- Datum: the face that bears on the driven plate, z = 0, on the motor's axis; the motor lies below.
- Job: carry the magnet ring of a camera's pan motor round its fixed coils, and close the ring's magnetic path.
- Magnet ring: 14 poles, Ø26.92 outside, from z −3.4 to −7.9. It runs 0.2 mm from the stator, so it must sit true.
- Shaft: a Ø8.54 pilot passes through into the plate; its Ø18 × 1.5 flange bears from below.
- Three M1.6 screws join shaft and plate on radius 6.7 at 0, 135 and 225°, with a Ø2 dowel at 180°.
- Coils reach up to z −2.66.
- Room: other parts begin at radius 14.5 and at z −11.
- Loads: 6.5 mN·m of motor torque; 1.9 N·m of tipping at the datum face.
- Dry indoor air. 100,000 a year.

Closing the magnetic path calls for soft steel; aluminium would carry no flux. DC01 sheet, 0.76 mm thick, also draws well.

The cup is Ø28.5 and 8.66 mm deep. Its blank is about √(28.5² + 4 × 28.5 × 8.66) = 42 mm across, 1.5 times the cup, so one draw is enough. That suits 100,000 a year far better than turning.

The bore is Ø26.98 and leaves 0.03 mm all round the magnet ring for adhesive. The wall runs 0.75 mm past the ring's lower end. The inside corner has a 1.5 mm radius for drawing and ends above the ring.

The floor is clamped flat between flange and plate, so the tipping load squeezes it instead of bending it. With floor and flange together 2.26 mm deep, 0.4 mm remains to the coils. The pierced holes are Ø8.6 for the pilot, Ø1.8 for the screws and Ø2.1 for the dowel. Black paint protects the wall's outside only. Bore, floor and holes are masked and stay bare, since a coat of 0.02 to 0.03 mm would fill most or all of the adhesive's gap and of the pilot's play; dry indoor air is mild enough for that.

CAD program (FreeCAD, mm):

```python
"""Pan rotor cup. The brief's datum face lies at z = 11.56 here; the motor lies below it, as in the brief."""

import math
import FreeCAD as App
import Part
from FreeCAD import Vector

COLLAR_L = 0.3
HUB_FLANGE_T = 1.5
CUP_T, CUP_CORNER, CUP_RIM = 0.76, 1.5, 2.9
COIL_Z = 2.9
ROTOR_SCREW_ANGLES = (0, 135, 225)
ROTOR_DOWEL_ANGLE = 180
DOWEL_CLEAR = 2.1
cup_d, stack, coil = 28.5, 4, 1
shaft_d, rotor_screw_r = 8, 6.7

stack_z = COIL_Z + coil
tube_top = stack_z + stack + coil + 0.1
hub_z = tube_top + COLLAR_L
cup_z = hub_z + HUB_FLANGE_T
face = cup_z + CUP_T
stub_d = shaft_d + 0.6
M16_CLEAR = 1.8


def polar(radius, degrees):
    return radius * math.cos(math.radians(degrees)), radius * math.sin(math.radians(degrees))


rotor_screws = [polar(rotor_screw_r, a) for a in ROTOR_SCREW_ANGLES]
rotor_dowel = polar(rotor_screw_r, ROTOR_DOWEL_ANGLE)


def holes(places, d):
    """Cutters that pass right through the cup's end wall."""
    return [Part.makeCylinder(d / 2, CUP_T + 2, Vector(x, y, cup_z - 1)) for x, y in places]


def cup_body(inset, rim=CUP_RIM):
    """The rotor cup's outside, or with an inset its inside."""
    r, top = cup_d / 2 - inset, face - inset
    corner = CUP_CORNER + CUP_T - inset
    a, b = Vector(0, 0, rim), Vector(r, 0, rim)
    c, d = Vector(r, 0, top - corner), Vector(r - corner, 0, top)
    e = Vector(0, 0, top)
    s = corner * math.sqrt(0.5)
    middle = Vector(r - corner + s, 0, top - corner + s)
    profile = Part.Wire([
        Part.makeLine(a, b),
        Part.makeLine(b, c),
        Part.Arc(c, middle, d).toShape(),
        Part.makeLine(d, e),
        Part.makeLine(e, a),
    ])
    return Part.Face(profile).revolve(Vector(0, 0, 0), Vector(0, 0, 1), 360)


cup = cup_body(0).cut(cup_body(CUP_T))
cutters = holes([(0, 0)], stub_d)
cutters += holes(rotor_screws, M16_CLEAR)
cutters += holes([rotor_dowel], DOWEL_CLEAR)
cup = cup.cut(cutters)

result = cup.removeSplitter()
Part.show(result)
```
